The back of a measuring head needs a cover that a fitter takes off first on the way to the electronics, with the sensor's cable still plugged in.

Heights count in mm from the film's plane, widths from the head's middle. The opening is 61 wide between two side plates, starts on the head's base at -28.5, and ends level with the side plates at 35.5. The side plates stand 4 beyond the surface that the cover rests on. That surface has M3 threads at ±14: one pair at -9 in the jaw, one at 23 in the upper housing.

A cable socket with a collar 11 across stands out of it in the middle, at -22.25. There is no load but handling. Dust must stay out. 50 a year.

The cover is flat, so it is cut by laser from 4 mm 5052 sheet, which fills the recess flush with the side plates. Tumbling and anodising finish it.

The cable decides its shape. A closed hole would trap the cover behind the plug, so the socket sits in a notch 12 wide that is open at the bottom edge. With four screws out, the cover lifts off upward past the socket. The notch clears the collar by 0.5 on each side.

The plate is 60.6 wide and stands 0.2 above the base, so it drops in without binding and leaves only a hairline for dust. Four 3.4 holes match the threads. The upper pair also ties the upper housing to the jaw below it.

CAD program (build123d, mm):

```python
"""Rear plate."""

import math
from collections import namedtuple
from build123d import *

CLEARANCE = {2: 2.4, 2.5: 2.9, 3: 3.4, 4: 4.5}  # ISO 273, medium
CORE_EXTRA = 2.5  # pitches drilled past a blind thread
POINT_ANGLE = 140  # of the drills
FLAT_FROM = 12  # wider holes have flat floors
XP = (1, 0, 0)
Bore = namedtuple("Bore", "kind d at way depth through pitch head sink")  # it starts at "at" and runs along "way"


def drilled(d, places, way, depth, through=True):
    return [Bore("drill", d, at, way, depth, through, 0, 0, 0) for at in places]


def clearance(size, places, way, depth):
    return drilled(CLEARANCE[size], places, way, depth)


def pilot_of(hole):
    """Diameter and full depth of the drill that opens a hole."""
    if hole.kind == "tap":
        return round(hole.d - hole.pitch + 0.001, 2 if hole.d < 3 else 1), hole.depth + (0 if hole.through else CORE_EXTRA * hole.pitch)
    if hole.kind == "ream":
        return round(hole.d) - 0.2, hole.depth + (0 if hole.through else 0.8)
    return hole.d, hole.depth


def point_of(d):
    """Length of a drill's point."""
    return 0 if d > FLAT_FROM else d / 2 / math.tan(math.radians(POINT_ANGLE / 2))


def cut_holes(holes):
    """The hole feature of the part that is being built."""
    down = (Align.CENTER, Align.CENTER, Align.MAX)
    cutters = []
    for hole in holes:
        mouth = Plane(origin=hole.at, z_dir=-Vector(hole.way)).location
        pilot, deep = pilot_of(hole)
        with BuildPart() as cutter:
            Cylinder(hole.d / 2, hole.depth + 0.2 * hole.through, align=down)
            if not hole.through:
                Cylinder(pilot / 2, deep, align=down)
                if point_of(pilot):
                    with Locations((0, 0, -deep)):
                        Cone(0, pilot / 2, point_of(pilot), align=down)
            if hole.kind == "counterbore":
                Cylinder(hole.head / 2, hole.sink, align=down)
            if hole.kind == "countersink":
                Cone(0, hole.head / 2, hole.head / 2, align=down)
        cutters.append(mouth * cutter.part.solid())
    for cutter in cutters:
        add(cutter, mode=Mode.SUBTRACT)


def block(xs, ys, zs, mode=Mode.ADD):
    """A box between limits."""
    with Locations((min(xs), min(ys), min(zs))):
        Box(abs(xs[1] - xs[0]), abs(ys[1] - ys[0]), abs(zs[1] - zs[0]), align=Align.MIN, mode=mode)


def across(half):
    return (-half, half)


CLAMP_PLAY = 0.2
HEAD_HALF = 30.5
HALF_HEIGHT = 36.5
BASE_T = 8
REAR_T = 4
BASE_TOP = BASE_T - HALF_HEIGHT
SIDE_TOP = 35.5
JAW_Z = 16
REAR_SCREWS = [(y, z) for y in across(14) for z in (-9, 23)]
HEAD_SOCKET_Z = (BASE_TOP - JAW_Z) / 2
SOCKET_NOTCH = 12
REAR_HOLES = dict(screws=clearance(3, [(0, y, z) for y, z in REAR_SCREWS], XP, REAR_T))


def every(groups):
    return [hole for group in groups.values() for hole in group]


with BuildPart() as plate:
    block((0, REAR_T), across(HEAD_HALF - CLAMP_PLAY), (BASE_TOP + CLAMP_PLAY, SIDE_TOP))
    with BuildSketch(Plane.YZ):  # it lifts off over the socket
        SlotCenterPoint((0, BASE_TOP), (0, HEAD_SOCKET_Z), SOCKET_NOTCH)
    extrude(amount=REAR_T, mode=Mode.SUBTRACT)
    cut_holes(every(REAR_HOLES))

result = plate.part
```
